The site's earth conductor needs a bolting point on the rear of an outdoor transformer tank. Its cable lug is clamped between two washers, each 24 mm across and 2.5 mm thick, by an M12 × 20 bolt that points toward the tank.

The point lies 280 mm left of the tank's middle, seen from the front, and 100 mm above the ground, on a flat upright steel plate 5 mm thick. There is oil behind that plate, so it must not be pierced. It is flat for 27 mm below the point and 43 mm above. Cooling fins begin 50 mm above the point and overhang it by 210 mm, and a base channel's top lies 37 mm below it, so the spanner comes from the side.

The contact face must stay bare and conductive in rain, from -25 to 40 °C, although the tank round it is painted. One per transformer, 1,000 a year.

The tank plate may not be drilled, so the thread has to stand in front of it. A round boss, 30 mm in diameter and 20 mm long, is welded onto the plate and tapped M12 right through. The plate closes the far end of the hole, and the oil side stays whole.

**Length.** With both washers the bolt reaches 20 - 5 = 15 mm into the boss. A lug 5 mm thick still leaves 10 mm of thread, and the bolt's tip never meets the plate.

**Diameter.** After its 1 mm chamfer the face is 28 mm across, so the 24 mm washer lies fully on it.

**Material.** The face carries the earth connection and cannot be painted. Bare mild steel would rust under the washer. Stainless 304 stays clean without a coating, and can be welded to the tank.

It is turned from bar. A 0.5 mm chamfer at the thread's mouth leads the bolt in.

The part in FreeCAD (millimetres):

```python
"""Earth boss. Tapped M12 for the earth lug's bolt. It is welded on at z = 0, and z points straight out from the tank plate."""

import FreeCAD as App
import Part
from FreeCAD import Vector

MOUTH = 0.5  # chamfer at the mouths of threads and bores
EARTH_D, EARTH_L = 30, 20


def disc(d, z0, z1):
    """A cylinder on the z axis of the piece being built."""
    return Part.makeCylinder(d / 2, z1 - z0, Vector(0, 0, z0))


def rims(piece, d, *heights):
    """The round edges of that diameter at those heights."""
    return [e for e in piece.Edges if isinstance(e.Curve, Part.Circle) and abs(e.Curve.Radius - d / 2) < 1e-3 and any(abs(e.Curve.Center.z - z) < 1e-3 for z in heights)]


thread_d = 12
outside = EARTH_D
height = EARTH_L
edge = 1

piece = disc(outside, 0, height)
piece = piece.cut(disc(thread_d, -1, height + 1))
piece = piece.makeChamfer(edge, rims(piece, outside, height))
piece = piece.makeChamfer(MOUTH, rims(piece, thread_d, height))

result = piece
Part.show(result)
```
